- Purpose: it turns a row of blue LEDs into an even bar of light on the front of a robot.
- It sits in a round-ended opening, 66 × 10 mm, in a plastic wall 3 mm thick. The wall is convex along the opening, with an outer radius of 673 mm. The opening is cut straight back from the robot's front, but the wall there is turned by 11.2°, and the lens with it; so along the wall the opening is 67.3 mm long, and its ends slant by 11.2°.
- It goes in from behind the wall and mustn't push out to the front.
- The LED strip is 60 × 8 mm and flat. It is fixed to the back of this part, with three LEDs, 16 mm apart, that are 3 mm wide and stand 1 mm proud.
- Wiping with wet cloths, and light knocks from chairs.
- Two to a robot, 2,000 a year.

A diffusing grade of PC spreads the light and takes knocks; a clear one would show each LED as a point. The part is moulded with its flat back on the parting line, so the outside draws forward and the pocket backward.

A flange of 71 × 16 mm overlaps the opening by 3 mm above and below, by 2.3 mm at the end nearer the robot's middle and by 1.4 mm at the outer end, where the opening slants away. It is glued to the wall's inside, where it also stops the lens from being pushed out. Its front follows the wall's curve and its back is flat for the LED strip, so it thins from 2.7 mm in the middle to about 1.8 at the ends.

The plug is 65.6 × 9.8 mm, with 1° of draft, and stands 0.5 mm proud of the wall.

From behind, a pocket 5 mm wide and 3.3 deep takes the LEDs, while the strip's edges rest on the plastic beside it. Between 2.3 and 3 mm of PC remain in front to spread the light, and the pocket avoids a thick lump that would sink.

The lens's front lies only about 5 mm before the LEDs. With three of them, 16 mm apart, it would get about a fifth of the light halfway between two that it gets over one, and the bar's ends would stay almost dark. So the strip's designer is asked for 12 LEDs on the same 60 × 8 mm, 5 mm apart, each 3 mm square and 1 mm proud, with the outer ones centred 2.5 mm from the strip's ends. Halfway between two, the lens then gets about nine tenths of the light that it gets over one, and the diffusing PC blurs the rest. The outer LEDs clear the pocket's round ends by 0.4 mm. Beyond them the light still falls off: over the last 5 mm at each end of the bar it sinks to about a fifth of what the middle gets.

CAD program (build123d, mm):

```python
"""Bar lens, in a diffusing grade of PC."""

import functools
import math
from build123d import *

WALL = 3
GLUE = 0.1
BASE_PLAN = (245, 283, 150, 186, 78)
TOP_Z = 205
BASE_H = 225
TOP_ROWS = [(130, 5.7), (TOP_Z + 2, 7.1), (BASE_H, 22)]
BAR_L = 66
BAR_H = 10
BAR_Z = 162


def slope(degrees):
    return math.tan(math.radians(degrees))


def front_view(y):
    """The plane at y in which u is x and v is z; it looks toward -y."""
    return Plane.XZ.offset(-y)


def bulge(half, sag):
    """How far a side's centre of curvature lies from the corner's."""
    return (half**2 + sag**2) / (2 * sag)


def centres(plan):
    """The centres of a plan's +x side and of its +y end."""
    w, l, cx, cy, r = plan
    return Vector(w - r - bulge(cy, w - cx - r), 0), Vector(0, l - r - bulge(cx, l - cy - r))


def outline(plan, inset=0):
    """A plan as a face: four flat arcs and four corners, all tangent."""
    w, l, cx, cy, r = plan
    corner = Vector(cx, cy)
    ways = [(corner - centre).normalized() for centre in centres(plan)]
    a, m, b = (corner + way.normalized() * (r - inset) for way in (ways[0], ways[0] + ways[1], ways[1]))
    at = lambda p, sx, sy: (p.X * sx, p.Y * sy)
    ring = [at(a, 1, -1), (w - inset, 0), at(a, 1, 1), at(m, 1, 1), at(b, 1, 1), (0, l - inset), at(b, -1, 1), at(m, -1, 1),
            at(a, -1, 1), (inset - w, 0), at(a, -1, -1), at(m, -1, -1), at(b, -1, -1), (0, inset - l), at(b, 1, -1), at(m, 1, -1), at(a, 1, -1)]
    return Face(Wire([Edge.make_three_point_arc(*ring[k:k + 3]) for k in range(0, 16, 2)]))


def profile(points, inset=0):
    """A polygon with round corners as a face, each edge moved inward by inset."""
    spots, corners, edges = [Vector(p[0], p[1]) for p in points], [], []
    for k, spot in enumerate(spots):
        come, go = (spot - spots[k - 1]).normalized(), (spots[(k + 1) % len(spots)] - spot).normalized()
        turn, mitre = math.atan2(come.cross(go).Z, come.dot(go)), Vector(-come.Y - go.Y, come.X + go.X).normalized()
        spot += mitre * (inset / math.cos(turn / 2))
        r = points[k][2] and max(points[k][2] - math.copysign(1, turn) * inset, 0.3)
        reach = r * abs(math.tan(turn / 2))
        corners.append((spot - come * reach, spot + mitre * math.copysign(r / math.cos(turn / 2) - r, turn), spot + go * reach))
    for k, (start, middle, end) in enumerate(corners):
        if (start - corners[k - 1][2]).length > 1e-6:
            edges.append(Edge.make_line(corners[k - 1][2], start))
        if points[k][2]:
            edges.append(Edge.make_three_point_arc(start, middle, end))
    return Face(Wire(edges))


def rectangle(w, h, r=0, at=(0, 0)):
    return [(at[0] + su * w / 2, at[1] + sv * h / 2, r) for su, sv in ((-1, -1), (1, -1), (1, 1), (-1, 1))]


def prism(points, plane, start, end, inset=0, draft=0):
    """A profile drawn out along the plane's normal; with draft it narrows toward end."""
    if not draft:
        return Solid.extrude(plane.offset(start) * profile(points, inset), plane.z_dir * (end - start))
    ends = ((start, inset), (end, inset + abs(end - start) * slope(draft)))
    return Solid.make_loft([(plane.offset(at) * profile(points, by)).outer_wire() for at, by in ends], ruled=True)


def stack(plan, rows, t=0, floor=False, roof=False, y=0):
    """A plan lofted through rows, t under the skin; an end with a floor or roof moves in by t, an open one runs past."""
    lines = [((b[1] - a[1]) / (b[0] - a[0]), a) for a, b in zip(rows, rows[1:])]
    lines = [(k, a[1] - k * a[0] + t * math.hypot(1, k)) for k, a in lines]
    heights = [rows[0][0] + (t if floor else -t), *((d - c) / (k - m) for (k, c), (m, d) in zip(lines, lines[1:])), rows[-1][0] + (-t if roof else t)]
    return Solid.make_loft([(Pos(0, y, z) * outline(plan, k * z + c)).outer_wire() for z, (k, c) in zip(heights, lines + lines[-1:])], ruled=True)


def inset_at(rows, z):
    (z0, a), (z1, b) = rows[:2]
    return a + (b - a) * (z - z0) / (z1 - z0)


FASCIA_Y = lambda z: inset_at(TOP_ROWS, z) - BASE_PLAN[1]
BAR_BACK_Y = FASCIA_Y(BAR_Z) + WALL + 2.8


@functools.cache
def make_bar_lens():
    """A light bar: a hollow plug on a flange that is glued to the wall's inside.
    It is drawn in the middle of the robot's front, which faces -y; z is the height above the floor."""
    slot = lambda l, h: rectangle(l, h, h / 2 - 0.1, (0, BAR_Z))
    with BuildPart() as part:
        add(prism(slot(BAR_L + 5, BAR_H + 6), front_view(BAR_BACK_Y), 0, 10) & stack(BASE_PLAN, TOP_ROWS[:2], WALL + GLUE))
        add(prism(slot(BAR_L - 0.4, BAR_H - 0.2), front_view(BAR_BACK_Y), 0, 10, 0, 1) & stack(BASE_PLAN, TOP_ROWS[:2], -0.5))
        add(prism(slot(BAR_L - 6, BAR_H - 5), front_view(BAR_BACK_Y), 0, 3.3, 0, 2), mode=Mode.SUBTRACT)  # takes 12 LEDs, 5 mm apart
    return part.part


result = make_bar_lens()
```
